If a robot's upper arm overruns its rear limit, this part must catch it before metal meets metal, taking an estimated 220 J once (full speed, with 7 kg on the outstretched arm) and then being replaced. It sits on a sloping cast roof, on an M5 thread 11 mm deep, with a 3 mm dowel standing 4 mm out of the roof 8 mm from the thread, along the ridge. At contact the arm's surface lies 11.3 mm above the thread's mouth and is tilted to the roof: it rises 4° down the slope and 4° along the ridge, away from the dowel. The yearly need is 1,500.

The pad must crush, not spring back or shatter, so it is a slug of acetal sawn from 22.2 mm rod. A mould would gain nothing on so plain a shape.

The top is sawn at 4° both ways, so the arm lands flat on the whole face and not on an edge. The dowel enters a 3.1 mm hole in the underside and keeps this slope the right way round.

An M5 button screw sits on a 2.5 mm floor in an 11 mm counterbore. Its head ends about 5.3 mm above the roof, which leaves some 6 mm of crush before the arm touches steel.

Over that distance 220 J is a mean of 37 kN. On the ring's 293 mm² this is 125 MPa, somewhat above the 110 MPa or so at which acetal yields in compression. The ring spreads and stiffens as it is crushed, so it may hold, but with little to spare. A crash test has to confirm it.

CAD program (FreeCAD, mm):

```python
"""J2 rear pad."""

import math
import FreeCAD as App
import Part
from FreeCAD import Vector

CLEARANCE = {3: 3.4, 4: 4.5, 5: 5.5, 6: 6.6, 8: 9}
COUNTERBORE = {3: 6.2, 4: 8, 5: 9.5, 6: 11}
DOWEL_LENGTH = {3: 8, 4: 10, 5: 16, 8: 20}
J2_PADS = {"J2 front pad": (-62, 62, 22.5, 4, 24, 4.5), "J2 rear pad": (72, 62, 11.3, 4, 4, 2.5)}
PAD = 22.225
PAD_DOWEL = (0, -8)


def tan(degrees):
    return math.tan(math.radians(degrees))


def pad(name):
    _, _, high, along, aside, floor = J2_PADS[name]
    part = Part.makeCylinder(PAD / 2, 2 * high)

    above = Part.makeBox(4 * PAD, 4 * PAD, 4 * PAD, Vector(-2 * PAD, -2 * PAD, 0))
    slope = App.Rotation(Vector(0, 0, 1), Vector(-tan(along), -tan(aside), 1))
    above.Placement = App.Placement(Vector(0, 0, high), slope) * above.Placement
    part = part.cut(above)

    part = part.cut(Part.makeCylinder(CLEARANCE[5] / 2, floor + 1, Vector(0, 0, -1)))
    part = part.cut(Part.makeCylinder(COUNTERBORE[6] / 2, 2 * high, Vector(0, 0, floor)))
    dowel_depth = DOWEL_LENGTH[3] / 2 + 0.5
    part = part.cut(Part.makeCylinder(3.1 / 2, dowel_depth + 1, Vector(*PAD_DOWEL, -1)))
    return part.removeSplitter()


def make_j2_rear_pad():
    return pad("J2 rear pad")


result = make_j2_rear_pad()
Part.show(result)
```
